Layer of an eight-pole servo rotor, 240 to a core of 120 mm. The core is split along the shaft into three equal packs, each turned 5° from the next to smooth the torque. All three must use this same part.
- Shaft: seat 46.06 mm, with one straight key, 6 mm wide, whose top is 25.53 mm from the axis.
- Magnets: eight in each pack, 28 mm wide, with flat undersides 41.44 mm from the axis and round backs at radius 47.
- They are bonded on and bound with tape; the steel should place them and take their side force.
- Peak torque 111 N m, speed 2,000 rpm.
- Yearly need: 96,000.

One shape has to sit at three angles on a single key. The poles repeat every 45°, so a turn of 130° equals three poles less 5°. Notches at 0° and 130° to either side therefore give the three steps. Each is 6.08 mm wide and reaches radius 25.8, which clears the key's top by 0.27 mm.

The sheet is M400-50A, 0.5 mm thick, punched complete in a progressive die. Its 46 mm bore is 0.06 mm under the shaft seat: the packs are shrunk on, and friction carries the torque.

Eight flat pockets, 28.3 mm wide, hold the magnets with 0.04 mm for adhesive beneath. Their side walls are 1.3 mm high, enough to place a magnet and take its side force. The steel ends at radius 45, below the magnets' backs, so the tape bears on the magnets. Eight 5 mm holes lie at radius 35.

The part in CadQuery (millimetres):

```python
"""Rotor lamination."""

import cadquery as cq

SHEET_T = 0.5
PUNCH_R = 0.4
POLES, MAGNET_ROWS = 8, 3
SKEW = 5  # from pack to pack: a third of the cogging period
MAGNET_W = 28
MAGNET_R = 47
MAGNET_SEAT = 41.4
ROTOR_D, ROTOR_BORE, POCKET_W = 90, 46, MAGNET_W + 0.3
VENT_D, VENT_R = 5, 35
CORE_KEY_W = 6
NOTCH_W, NOTCH_R = CORE_KEY_W + 0.08, 25.8
POLE_ANGLES = [k * 360 / POLES for k in range(POLES)]
PACK_TURNS = [(row - 1) * (SKEW - POLE_ANGLES[3]) for row in range(MAGNET_ROWS)]  # each pack takes the key in another of its three notches

lamination = cq.Workplane("XY").circle(ROTOR_D / 2).circle(ROTOR_BORE / 2).extrude(SHEET_T)

notch = (
    cq.Workplane("XY")
    .center(0, NOTCH_R / 2)
    .rect(NOTCH_W, NOTCH_R)
    .extrude(SHEET_T)
    .edges("|Z")
    .fillet(PUNCH_R)
)
for turn in PACK_TURNS:
    lamination = lamination.cut(notch.rotate((0, 0, 0), (0, 0, 1), -turn))

lamination = (
    lamination
    .polarArray((MAGNET_SEAT + MAGNET_R) / 2, 0, 360, POLES)
    .rect(MAGNET_R - MAGNET_SEAT, POCKET_W)
    .cutThruAll()
    .polarArray(VENT_R, 0, 360, POLES)
    .circle(VENT_D / 2)
    .cutThruAll()
)

result = lamination
```
